The operator's side of a containerised load bank has a control door, a cable flap and a cable entry, one under the other. One bay of the frame must hold all three. Heights are above ground; everything is centred across the bay.

- Bay: 1,040 mm wide, from 165 to 2,010 mm.
- Control door: leaf 884 x 939 mm (width x height), centre at 1,505 mm, 15 kg, on two hinges 620 mm apart at its side.
- Cable flap: leaf 777 x 557 mm, centre at 700 mm.
- Both leaves need a 3 mm gap all round.
- Cable entry: a separate gland plate of 770 x 160 mm lies behind, centre at 310 mm. Its ports cover 676 x 116 mm. Twenty single-core cables pass it: three phases of 2,887 A, neutral and earth.
- Hands and cables touch the openings' edges.
- Outdoors, in rain; 40 a year.

Door, flap and cable entry must line up, so I cut all three openings in one 3 mm mild steel plate of 1,037 x 1,842 mm. The laser sets their distances in a single pass, and nothing needs folding.

A plate exactly as large as its bay would not go into a welded frame that comes out slightly narrow or low. Its outline is therefore 3 mm smaller than the bay both ways, which leaves 1.5 mm all round for the weld to close.

The upper openings are 890 x 945 and 783 x 563 mm, which leaves each leaf its 3 mm gap. Between them remains a strip of 51 mm. Beside the control door there are 73.5 mm for the hinges. A 15 kg leaf pulls on the upper one with only 147 x 0.44 / 0.62 = 104 N.

The cable entry is one window of 740 x 130 mm, not twenty holes. A single-core cable in its own hole would heat the magnetic steel around it. Through a common window the currents of the phases and neutral add up to zero. The gland plate laps the window by 15 mm all round for its weld.

The openings' outer edges are broken by 0.3 mm to spare hands and cables.

The part in OpenSCAD (millimetres):

```openscad
// Rear panel.

$fn = 96;

WIDTH = 2100;
PLATE = 3;
EDGE_BREAK = 0.3;  // of the cut edges that a hand meets
WELD_GAP = 1.5;  // all round the plate, for the scatter of the welded frame
FITTING_Y = 130;
BAY_Y = WIDTH / 2 - FITTING_Y;
SILL_TOP = 165;
TUBE = 50;
END_TUBE = 60;
END_RAIL_H = 40;
EAVES = 2060;
WALL_TOP = EAVES - TUBE;
DOOR_MULLION_X = 545;
END_BAY_W = BAY_Y - END_TUBE / 2;
DOOR_BAY_W = 2 * DOOR_MULLION_X - TUBE;
END_HATCH_TOP = 1015;
GAP = 3;
END_DOOR_FOOT = END_HATCH_TOP + END_TUBE;
END_DOOR_H = EAVES - END_RAIL_H - END_DOOR_FOOT;
CONTROL_Z = 1505;
CABLE_FLAP_Z = 700;
CABLE_FLAP_W = 560;  // it lies on its side, and swings like a door
CABLE_FLAP_H = 780;
CLEAT_Z = 310;
CLEAT_L = 770;
CLEAT_H = 160;
CLEAT_LAP = 15;
eps = 0.01;

// Rectangular pad or pocket from z0 up to z1, its sides leaning out by flare.
module block(w, h, z0, z1, r = 0, flare = 0) {
    translate([0, 0, z0])
        if (r > 0)
            hull()
                for (x = [-1, 1], y = [-1, 1])
                    translate([x * (w / 2 - r), y * (h / 2 - r), 0])
                        cylinder(r1 = r, r2 = r + flare, h = z1 - z0);
        else
            linear_extrude(z1 - z0, scale = [1 + 2 * flare / w, 1 + 2 * flare / h])
                square([w, h], center = true);
}

// Cutter for an opening, with a chamfer at the plate's outer face.
module opening(w, h, y, r = 0) {
    translate([0, y, 0]) {
        block(w, h, -PLATE - eps, eps, r);
        block(w, h, -EDGE_BREAK, eps, r, EDGE_BREAK + eps);
    }
}

difference() {
    translate([0, (WALL_TOP + SILL_TOP) / 2, 0])
        block(DOOR_BAY_W - 2 * WELD_GAP, WALL_TOP - SILL_TOP - 2 * WELD_GAP, -PLATE, 0);
    opening(END_BAY_W, END_DOOR_H, CONTROL_Z);
    opening(CABLE_FLAP_H + GAP, CABLE_FLAP_W + GAP, CABLE_FLAP_Z);
    opening(CLEAT_L - 2 * CLEAT_LAP, CLEAT_H - 2 * CLEAT_LAP, CLEAT_Z, r = 5);
}
```
